The vibrating pan of a screeding robot hangs on rubber mounts from two fore-and-aft members, one near each side. This note is for that member, without its end blocks.

Measure from the centre of the rear end block's inner face. The front block's inner face is 240 ahead, and its centre 20 higher; both faces stand upright. The blocks are aluminium, take 40 mm diameter rubber mounts, and will be cut to your section. An upright plate, 56 wide, lands on top from 174 to 180 ahead, and a gusset runs back from it for 110. The pan's sole lies 45 below datum and can rise a few millimetres.

At worst, one member carries 343 N while shaking at 50 Hz, so it has to be stiff. Concrete splashes it, and water must not collect. 400 a year.

The member needs stiffness for little mass and a flat top for the plate, so it is rectangular 6061-T6 extrusion, 63.5 × 38.1 with a 3.175 wall. The 63.5 width takes the 56 mm upright with room for its weld, and gives the 40 mm mounts broad end blocks.

Even with 343 N acting 100 mm out, stress is 34,300 / 7,360 mm³ = 5 MPa. Stiffness, not strength, sets the section.

The bar rises 20 over 240, or 4.8°. Its ends are mitred by that angle, so they meet the upright blocks squarely. At the rear its underside is 26 above the sole.

The end blocks close the tube. A 5 mm hole in the underside, 13.6 from the lower end, lets air out during welding and water out afterwards. Sawing and one drilled hole make the part.

CAD program (CadQuery, mm):

```python
"""Hanger bar, drawn level about its own middle, with +Y to the front. In place the middle lies 120 ahead of the datum and 10 above it,
and the bar is tilted to rise 4.8 degrees toward the front; its mitred ends then stand upright."""

import math
import cadquery as cq

T5 = 4.76
EXTRUDED_R = 0.5
PAN_Y = (-1200, -845)
PAN_T = T5
PAN_WALLS, PAN_BOLTS_Z = (PAN_Y[0] + PAN_T, PAN_Y[1] - PAN_T), (160, 180)
ISOLATOR = (40, 40)
HANGER, HANGER_END = (63.5, 38.1, 3.175), 12.7
HANGER_Y = (PAN_WALLS[0] + ISOLATOR[1], PAN_WALLS[1] - ISOLATOR[1])
HANGER_SPAN = HANGER_Y[1] - HANGER_Y[0] - 2 * HANGER_END
HANGER_SLOPE = math.atan((PAN_BOLTS_Z[1] - PAN_BOLTS_Z[0]) / HANGER_SPAN)


def box_section(w, h, wall, r, half_length):
    """A box section along Y, centred on the origin, with its outer corners rounded."""
    bore = cq.Workplane("XZ").rect(w - 2 * wall, h - 2 * wall).extrude(half_length, both=True)
    return cq.Workplane("XZ").rect(w, h).extrude(half_length, both=True).edges("|Y").fillet(r).cut(bore)


half, h = HANGER_SPAN / 2 / math.cos(HANGER_SLOPE), HANGER[1]
lean = h * math.tan(HANGER_SLOPE)

mitres = (
    cq.Workplane("YZ")
    .polyline([(-half - lean, -h), (half - lean, -h), (half + lean, h), (lean - half, h)])
    .close()
    .extrude(HANGER[0], both=True)
)
vent = cq.Workplane("XY").center(0, 12 - half).circle(5 / 2).extrude(-h)  # vent and drain

result = box_section(*HANGER, EXTRUDED_R, half + lean).intersect(mitres).cut(vent)
```
